In a robot's shoulder drive this part centres the reducer's input shaft by a 12 × 21 × 5 mm ball bearing, and closes the 102 mm opening through which the 100 mm wave generator goes in and out with the shaft. The opening is in a 5 mm ledge whose reducer side is the datum; the wave generator ends 1 mm below the datum, and a 76 mm belt pulley begins 11 mm above it. On a 120 mm circle the reducer has sixteen M6 threads behind the ledge, of which twelve hold screws with 10 mm heads and every fourth is free, and the chamber's wall lies at a radius of 66 mm; the belt pulls with up to 250 N at 270 rpm, and six are needed a year.

The space is flat: 12 mm between wave generator and pulley. A disc from 1 to 10 mm above the datum uses it and leaves 2 mm below and 1 mm above.

The disc is 101.9 mm across, so it centres itself in the opening with 0.1 mm of play. Four lugs, 4 mm thick and 12 mm wide, lie on the ledge and reach the four free threads. Their tips stay 0.5 mm from the chamber's wall, and they pass between the heads of the other screws. The reducer itself stays bolted in when this part is taken out with the shaft.

The bearing's seat is 20.99 mm, a light press fit, and lets the bearing lie 1 mm below the face, clear of the pulley. An 18 mm hole leaves a lip under the outer ring.

It is milled from 6061 plate. The seat is bored while soft jaws hold the disc by its rim, so bearing and rim are concentric.

The model, in build123d:

```python
"""Shoulder carrier."""

import math
from types import SimpleNamespace as Sizes
from build123d import *

CLEAR = {3: 3.4, 4: 4.5, 5: 5.5, 6: 6.6, 8: 9.0, 10: 11.0}
HEAD = {3: 5.5, 4: 7.0, 5: 8.5, 6: 10.0, 8: 13.0, 10: 16.0}
SLIP = 0.05
LIGHT = 0.01
TIGHT = 0.04
EDGE = 0.5  # lead-in on turned edges and on seats
GEAR40 = Sizes(name="40", d=135, t=17, pcd=120, bolt=6, cup=102, length=53, bore=32, boss=64, boss_t=9, boss_pcd=50, boss_bolt=10, boss_n=8)
SPLINE_BOLTS = 16
SHOULDER_MOTOR = Sizes(d=52, length=150, pilot=24, pcd=42, bolt=4)
WEB = 10
LEDGE = 5
CARRIER_LUG_T = 4
CHAMBER = 22
INPUT_BEARING = (12, 21, 5)
INPUT_SEAT = round(INPUT_BEARING[1] - LIGHT, 2)


def fork_sizes(**given):
    """A fork joint: z along its axis from the middle of the hub, x toward its motor."""
    j = Sizes(**given)
    j.big, j.small = (n * j.pitch / math.pi for n in j.teeth)
    run = j.belt - math.pi * (j.big + j.small) / 2
    j.centres = (run + math.sqrt(run**2 - 2 * (j.big - j.small) ** 2)) / 4
    j.seat = j.gap + j.bearing[2] + 1 + j.gear.t  # where the circular spline lies against the web
    j.top, j.bearing_seat = j.seat + WEB + CHAMBER, round(j.bearing[1] - TIGHT, 2)
    j.bolts = [(x, s * y) for x, y in j.bolt_rows for s in (1, -1)]
    j.dowels = [(j.dowel_at[0], s * j.dowel_at[1]) for s in (1, -1)]
    j.cover_screws = [((j.r - 4) * math.cos(math.radians(a)), (j.r - 4) * math.sin(math.radians(a))) for a in j.rim] + [(x, s * y) for x, y in j.flank for s in (1, -1)] + j.dowels
    return j


SHOULDER = fork_sizes(name="Shoulder", gear=GEAR40, motor=SHOULDER_MOTOR, gap=40, bearing=(110, 140, 16), r=74, drum=120, foot=(133, 46), root=64,
                      pitch=5, teeth=(48, 16), belt=365, slot=29, bolt=8, bolt_rows=((78, 38), (122, 34)), dowel=8, dowel_at=(100, 38), rim=range(75, 286, 30), flank=[(52, 59)])
UP = (0, 0, 1)
CUT = Mode.SUBTRACT


def sin(degrees):
    return math.sin(math.radians(degrees))


def cos(degrees):
    return math.cos(math.radians(degrees))


def level(z):
    return Plane.XY.offset(z)


def polar(d, angles, centre=(0, 0)):
    return [(centre[0] + d / 2 * cos(a), centre[1] + d / 2 * sin(a)) for a in angles]


def circle_of(d, n, start=0, centre=(0, 0)):
    return polar(d, [start + 360 * k / n for k in range(n)], centre)


def on_z(z, spots):
    return [(x, y, z) for x, y in spots]


def contour(steps, edge=EDGE):
    """Half section of a turned piece through (diameter, z), its outside corners chamfered."""
    points = [Vector(d / 2, 0, z) for d, z in steps]
    trios = list(zip(points[-1:] + points[:-1], points, points[1:] + points[:1]))
    hand = sum(b.cross(c).Y for _, b, c in trios)
    outline = []
    for a, b, c in trios:
        into, out = (b - a).normalized(), (c - b).normalized()
        size = min(edge, (b - a).length * 0.3, (c - b).length * 0.3)
        square = into.cross(out).Y * hand > 0 and abs(into.dot(out)) < 0.01
        outline += [b - into * size, b + out * size] if edge and square and b.X > 0 else [b]
    return Face(Wire.make_polygon(outline))


def turn(steps, edge=EDGE, mode=Mode.ADD):
    revolve(contour(steps, edge), Axis.Z, mode=mode)


def ring(bore, d, z0, z1, edge=EDGE):
    turn([(bore, z0), (d, z0), (d, z1), (bore, z1)], edge)


def bore(spots, face, steps):
    """Stepped holes into a face that looks toward 'face', as (diameter, depth) from the mouth down."""
    section = contour([(0, 0), *[(d, -z) for d, z in steps], *([(0, -steps[-1][1])] if steps[-1][0] else [])], 0)
    with Locations(*[Plane(p, z_dir=face).location for p in spots]):
        add(Solid.revolve(section, 360, Axis.Z), mode=CUT)


def drill(spots, face, d, depth, blind=False):
    bore(spots, face, [(d, 0), (d, depth), *([(0, depth + d * 0.18)] if blind else [])])


def seat(spots, face, d, depth):
    """A flat-bottomed bore with a lead-in."""
    bore(spots, face, [(d + 2 * EDGE, 0), (d, EDGE), (d, depth)])


def spline_bolts(g, carrying=None):
    """Every fourth screw of a circular spline also holds what carries the wave generator, so that this goes in last and comes out first."""
    return [spot for k, spot in enumerate(circle_of(g.pcd, SPLINE_BOLTS)) if carrying in (None, k % 4 == 0)]


j = SHOULDER

g = j.gear
pilot = g.cup - (2 * SLIP if j is SHOULDER else SLIP)  # double play, as the opening in the ledge is milled, not bored
with BuildPart() as p:
    ring(0, pilot, 1, WEB)
    with BuildSketch(level(LEDGE)) as lugs:
        Circle(pilot / 2)
        for angle in (0, 90):
            SlotCenterToCenter(g.pcd - 1, HEAD[g.bolt] + 2, rotation=angle)
        fillet(lugs.vertices().filter_by(lambda v: abs(2 * math.hypot(v.X, v.Y) - pilot) < 0.1 and min(abs(v.X), abs(v.Y)) > 1), 3.2)
    extrude(amount=CARRIER_LUG_T)
    drill([(0, 0, WEB)], UP, INPUT_BEARING[1] - 3, WEB)
    seat([(0, 0, WEB)], UP, INPUT_SEAT, INPUT_BEARING[2] + 1)
    drill(on_z(LEDGE + CARRIER_LUG_T, spline_bolts(g, True)), UP, CLEAR[g.bolt], CARRIER_LUG_T)

result = p.part
```
